If the controller fails, something solid has to end the robot's base rotation. This pin is fixed in the underside of the turning column, which is cast aluminium, 175 mm from the axis. The boss for it is 56 mm wide and 37 mm deep.

It runs into a buffer on the fixed base, polyurethane round a steel core with an M16 stud: 36 mm in diameter, upright, also 175 mm from the axis. The buffer stands from 13 to 43 mm below the column's underside, on an iron lug that the pin must not touch. The same buffer is met from both sides, and the column must be free to turn 170° each way from the point opposite it.

The drive can push with 980 N m and turns the column at up to 154° a second. It should never work loose. We need 600 a year.

At 175 mm radius the drive pushes with 980 / 0.175 = 5.6 kN. The pin is 68 mm long, 30 of it in the column and 38 below, so it overlaps the buffer by 25 mm and clears the lug by 5.

A round 32 mm pin would meet the buffer at 168.8°, short of the 170 asked for. Two flats, 18 mm apart, move contact to 171.1°. They also give the polyurethane a flat face to press on. The flats are 30 mm long, so the last 8 mm before the seat are round, but for the shallow flat that lets the air out.

The weakest place is the top of the flats, 17.5 mm above the middle of the contact: 5,600 × 17.5 / 1,550 = 63 MPa. Quenched and tempered 42CrMo4 yields at about 750. It is turned, milled and then ground 0.06 mm over the bore, and the press fit holds it without a screw. The seat's edge bears about 53 MPa.

All this is for the drive's push. A runaway at 154° a second, 2.7 rad/s, with the arm stretched out, by estimate 40 kg m², also brings 0.5 × 40 × 2.7² = 146 J. The buffer's steel core leaves it a wall of about 10 mm. If that gives 5 mm, the force would peak at 2 × (146 / 0.005 + 5,600) = 70 kN. The seat's edge would see 660 MPa, and cast aluminium yields near 200, so the seat gives way before that. With 17.7 mm of its depth bearing one way and 12.3 the other, the crushed seat still holds 200 × 32 × (17.7 − 12.3) = 35 kN. At that force the pin sees 395 MPa and stays straight. The buffer has then given 2.5 mm and taken 44 J, the drive has added 14, and the rest makes the pin lean by (146 + 14 − 44) / (35 − 5.6) = 4 mm. It is loose from then on: after a run into the stop at speed, the pin, the buffer and the column must be replaced.

These sums don't yet show that the turn ends. The buffer's stud and the 12 mm of aluminium beside the seat must hold the 35 kN too. The stud is the likelier to go, as it is bent with 35 × 17.5 = 610 N m; if it does, the buffer needs a thicker one. Before the first robot is delivered, one must be run into the stop at full speed, with its load on and the arm stretched out.

The seat is blind, and a pin that filled it all round would leave the air in it no way out. With 1 mm still to go, that air would be at nearly 30 bar and push back with over 2 kN. So the pin has a flat 0.5 mm deep along its upper 32 mm, which opens 2 mm below the column's underside. It is on the side toward the axis, where the buffer never loads it. It narrows the pin's bearing in the seat from 32 mm to 31.5, which moves the seat's sums by under 2%.

CAD program (FreeCAD, mm):

```python
"""Stop pin: z = 0 is its lower end, 38 mm below the column's underside, and x points away from the column's axis."""

import FreeCAD as App
import Part
from FreeCAD import Vector

PIN_D = 32
PIN_OUT = 38
PIN_IN = 30
PIN_GRIP = 0.06
PIN_FLATS, PIN_FLAT_L = 18, 30  # across the two flats with which it meets the buffer, and their length
PIN_VENT, PIN_VENT_L = 0.5, 32  # the flat that lets the air out of the blind seat: depth, and length from the upper end


def turned(profile):
    """Revolves a list of (radius, height) about z."""
    points = [Vector(0, r, z) for r, z in profile]
    half = Part.Face(Part.makePolygon(points + points[:1]))
    return half.revolve(Vector(0, 0, 0), Vector(0, 0, 1), 360)


r = (PIN_D + PIN_GRIP) / 2
length = PIN_OUT + PIN_IN
edge = 0.8
piece = turned([(0, 0), (r - edge, 0), (r, edge), (r, length - edge), (r - edge, length), (0, length)])

width = PIN_D + 16
stock = (PIN_D - PIN_FLATS) / 2 + 0.2
cuts = [
    Part.makeBox(width, stock, PIN_FLAT_L + 10, Vector(-width / 2, y, -10))
    for y in (-PIN_FLATS / 2 - stock, PIN_FLATS / 2)
]

# air flat
stock = PIN_VENT + 0.5
cuts.append(Part.makeBox(stock, width, PIN_VENT_L + 10,
                         Vector(PIN_VENT - PIN_D / 2 - stock, -width / 2, length - PIN_VENT_L)))

result = piece.cut(cuts).removeSplitter()
Part.show(result)
```
